- Needed: 2,000 a year, one for each round insert of an inverted microscope stage.
- Job: carry a dish or slide over the objective, and let the operator see and oil the lens from one side.
- Datum: the insert's axis and specimen face; depths run downwards.
- Seat in the surrounding ring: recess 64.0 mm across, with a flat land from 54 to 56 mm diameter at 0.40 mm depth. Outside the land the floor falls to 0.55 mm at the wall. The plate stays there for life, its top 0 to 0.05 mm deep, centred within 0.2 mm.
- View: at least 22 mm across on the axis.
- Dish: 35 mm base, supported even 4 mm off centre. A 3 mm dropper tip must pass a centred dish on one side.
- Objectives: nothing deeper than 0.5 mm out to 24 mm radius.
- Load: 10 N on the dish without lasting set; fingertips when wiped.
- Meets immersion oil, ethanol, dilute bleach and water at 5 to 40 °C.

Seat depth and permitted sink leave 0.35 to 0.40 mm for thickness, so stock strip of 0.38 mm serves as it comes. Hard-rolled 316 takes the bleach wipes and yields near 800 MPa. A centred dish gives only 10 x 9.5 / (2π x 27) x 6 / 0.38² = 23 MPa, and one 4 mm off centre about 130; the hard temper is there for fingertips, and the keyhole's edge is still the weak spot.

The outline is 63.8 mm, which leaves 0.2 mm of play for the laser's scatter and centres the plate within about 0.15 mm. Epoxy fits in the space outside the land.

A 25 mm aperture gives the view and keeps a 5 mm ledge under the dish. The slot reaches 21.75 mm from the axis, 4.25 mm past the dish, with a round tip 6.5 mm across. It widens inwards so that the lens can be seen. The points where it meets the aperture are rounded to 1 mm. Electropolishing takes off the burr, which would tilt the plate or scratch a slide.

The model, in CadQuery:

```python
"""Centre plate. z = 0 is its top face, 0.02 mm below the specimen face; +z runs down, towards the objective."""

from math import cos, radians, sin, tan
import cadquery as cq

BORE_D = 54
PLATE_T = 0.38  # hard-rolled stock strip
PLATE_PLAY = 0.2  # comes off the plate; the recess centres it, and epoxy fills the seam
SEAT_W = 1  # flat land at the bore: it sets the plate's height and tilt, and dams the epoxy
GLUE_LAP = 4  # channel from the seat out to the wall of the recess
SEAT_D = BORE_D + 2 * SEAT_W
RECESS_D = SEAT_D + 2 * GLUE_LAP
PLATE_D = RECESS_D - PLATE_PLAY
APERTURE_D = 25
SLOT_L = 18.5  # centre of the aperture to centre of the tip
SLOT_TIP_D = 6.5
SLOT_FLANK = 15  # degrees a side
SLOT_ROOT_R = 1


def keyhole():
    """The aperture, with the oiling slot along +x."""
    flank, tip_r = radians(SLOT_FLANK), SLOT_TIP_D / 2
    x, y = SLOT_L + tip_r * sin(flank), tip_r * cos(flank)  # where a flank meets the tip
    root = y + x * tan(flank)
    slot = (
        cq.Workplane("XY")
        .moveTo(x, y)
        .lineTo(0, root)
        .lineTo(0, -root)
        .lineTo(x, -y)
        .threePointArc((SLOT_L + tip_r, 0), (x, y))
        .close()
        .extrude(PLATE_T)
    )
    return (
        cq.Workplane("XY")
        .circle(APERTURE_D / 2)
        .extrude(PLATE_T)
        .union(slot)
        .edges("|Z")
        .edges("<X")
        .fillet(SLOT_ROOT_R)
    )


hole = keyhole()
plate = cq.Workplane("XY").circle(PLATE_D / 2).extrude(PLATE_T).cut(hole)

result = plate
```
